Round caps cover the ears of a toy robot's head and carry the brand's colour, 400,000 a year. The head's two shells close round each cap from front and back, forming a 28.3 mm opening and, 1.8 to 2.9 mm inside the opening's datum face, a groove 30.2 mm across, reduced to 28.8 mm between flats at front and back and about 1.2 mm wide at its narrowest. The cap must not turn or come out under a 90 N pull, and because raised arms swing past, it may stand no more than 9 mm beyond the datum face.

The shells already close round the cap, so a flange in their groove holds it with no screw or glue. The flange is 30 mm across and 1.1 mm thick. Two flats, 28.6 mm apart, fit those of the groove and stop it turning. At 90 N the shear round the 28 mm body is below 1.5 MPa even if the flange doesn't bear at its flats.

ABS coloured in the mass means that a new brand colour needs only other granules, and a scratch doesn't show white. The outside steps up in two cones to 7.3 mm, inside the 9 mm limit. The inside follows it, leaving walls of about 1.0 to 1.8 mm, so the thick-looking centre doesn't sink. Four shallow grooves run down the upper cone. The mould parts under the flange, and the gate there is hidden once the head is closed.

The model, in FreeCAD:

```python
"""Ear cap."""

import FreeCAD as App
import Part
from FreeCAD import Vector

EAR_R = 14
EAR_WALL = 1.3
EAR_CONES = [(14, 0.4), (12.4, 3.3), (11.7, 3.4), (7.2, 7.2), (5.8, 7.3)]
EAR_FLANGE_R, EAR_FLANGE_FLAT, EAR_FLANGE_Z, EAR_FLANGE_T = 15, 14.3, -2.9, 1.1


def profile(points, y=0):
    """A face from (x, z) points, at y."""
    corners = [Vector(x, y, z) for x, z in points]
    return Part.Face(Part.makePolygon(corners + corners[:1]))


def turned(points):
    """A solid of revolution from (radius, place along the axis) points, about Z."""
    return profile(points).revolve(Vector(0, 0, 0), Vector(0, 0, 1), 360)


def ear_flange():
    disc = Part.makeCylinder(EAR_FLANGE_R, EAR_FLANGE_T, Vector(0, 0, EAR_FLANGE_Z))
    flats = Part.makeBox(2 * EAR_FLANGE_FLAT, 40, EAR_FLANGE_T, Vector(-EAR_FLANGE_FLAT, -20, EAR_FLANGE_Z))
    return disc.common(flats)  # flats keep it from turning


def make_ear_cap():
    top = EAR_CONES[-1][1]
    inner = [(EAR_R - EAR_WALL - 0.1, EAR_FLANGE_Z), (EAR_R - EAR_WALL - 0.15, 0), (11.3, 2.3), (10.8, 2.5), (6.8, top - 1.5), (5.6, top - 1.9), (0, top - 1.9)]
    outer = [(0, top - 0.1), (3, top - 0.2), (3.6, top - 0.7), (5.2, top - 0.7), *reversed(EAR_CONES), (EAR_R + 0.03, EAR_FLANGE_Z)]
    cap = ear_flange().fuse(turned([(0, EAR_FLANGE_Z), *outer])).removeSplitter()
    cap = cap.cut(turned([(0, EAR_FLANGE_Z), *inner]))
    (r0, z0), (r1, z1) = EAR_CONES[2:4]
    cutter = profile([(r0 - 0.5, z0 + 0.1), (r0, z0 + 0.1), (r0, top + 1), (r1 - 0.5, top + 1), (r1 - 0.5, z1 + 0.1)], -0.8).extrude(Vector(0, 1.6, 0))
    for i in range(4):
        cap = cap.cut(cutter.rotated(Vector(0, 0, 0), Vector(0, 0, 1), 90 * i))
    return cap.removeSplitter()


result = make_ear_cap()
Part.show(result)
```
